Each of two decks lifts half of a 1,500 kg pallet, whose three 100 mm runners lie across it, the outer ones starting 525 mm from the vehicle's middle. In mm from that middle, fixed covers leave the deck from x = 285 to 364.5 and from y = -539 to 539, and its underside meets a 10 wide rib, welded on along x = 301.5, and two guide posts at (344, ±165), each with four M5 threads on a 29 circle set at 45 degrees. A 2 thick rubber strip, 40 wide, is glued on top along x = 308, and strip and plate together may be 12 high; an M12x1 sensor looks up at (338, -62).

The rib gives the stiffness, so the deck itself is a flat plate of 8 mm S355, laser-cut and powder-coated once the rib is on. With the strip it is 10 mm high, inside the 12 allowed.

It is 76.5 mm wide, from x = 286 to 362.5, which leaves 1 and 2 mm to the covers. At 1,072 mm long it stays 3 mm clear of the covers at each end, and reaches 11 mm under the outer runners.

A runner puts 2.45 kN on the strip. About 1.3 kN of that lies beyond the rib, 11 mm out on average, and bends the plate with 14 N m. Even if only the 10 mm of strip under an outer runner worked, that would be 133 MPa.

The post screws are countersunk from above, so nothing stands up under a pallet. The sensor screws straight into an M12x1 thread. The corners have a 3 mm radius.

The part in CadQuery (millimetres):

```python
"""Deck."""

from math import cos, radians, sin
import cadquery as cq

HEIGHT = 156
CLEAR = {3: 3.4, 4: 4.5, 5: 5.5, 6: 6.6, 8: 9, 10: 11, 12: 13.5}
SUNK_HEAD = 11.2  # ISO 10642 M5
SIDE_X, SIDE_TOP = 364, 148
DECK_X, DECK_L, DECK_T, DECK_GAP = (286, 362.5), 1072, HEIGHT - SIDE_TOP, 3  # long enough for the outer runners of a pallet 1250 deep
POST_BLOCK = (55, 66, 40)
POST_X = SIDE_X - POST_BLOCK[2] / 2
POST_Y = 165
POST_PCD = 29
PALLET_EYE = (338, -62)
BOTH = (-1, 1)


def polar(r, angle, about=(0, 0)):
    return about[0] + r * cos(radians(angle)), about[1] + r * sin(radians(angle))


def bolt_circle(pcd, count=4, start=45, about=(0, 0)):
    return [polar(pcd / 2, start + k * 360 / count, about) for k in range(count)]


def post_screws(end):
    return bolt_circle(POST_PCD, about=(POST_X, end * POST_Y))


def make_deck():
    """A narrow beam, so that no pallet can bear far from its rib."""
    return (
        cq.Workplane("XY")
        .center(sum(DECK_X) / 2, 0)
        .box(DECK_X[1] - DECK_X[0], DECK_L, DECK_T, centered=(True, True, False))
        .edges("|Z")
        .fillet(DECK_GAP)
        .faces(">Z")
        .workplane(origin=(0, 0, 0))
        .pushPoints([p for end in BOTH for p in post_screws(end)])
        .cskHole(CLEAR[5], SUNK_HEAD, 90)
        .pushPoints([PALLET_EYE])
        .hole(12)
    )


result = make_deck()
```
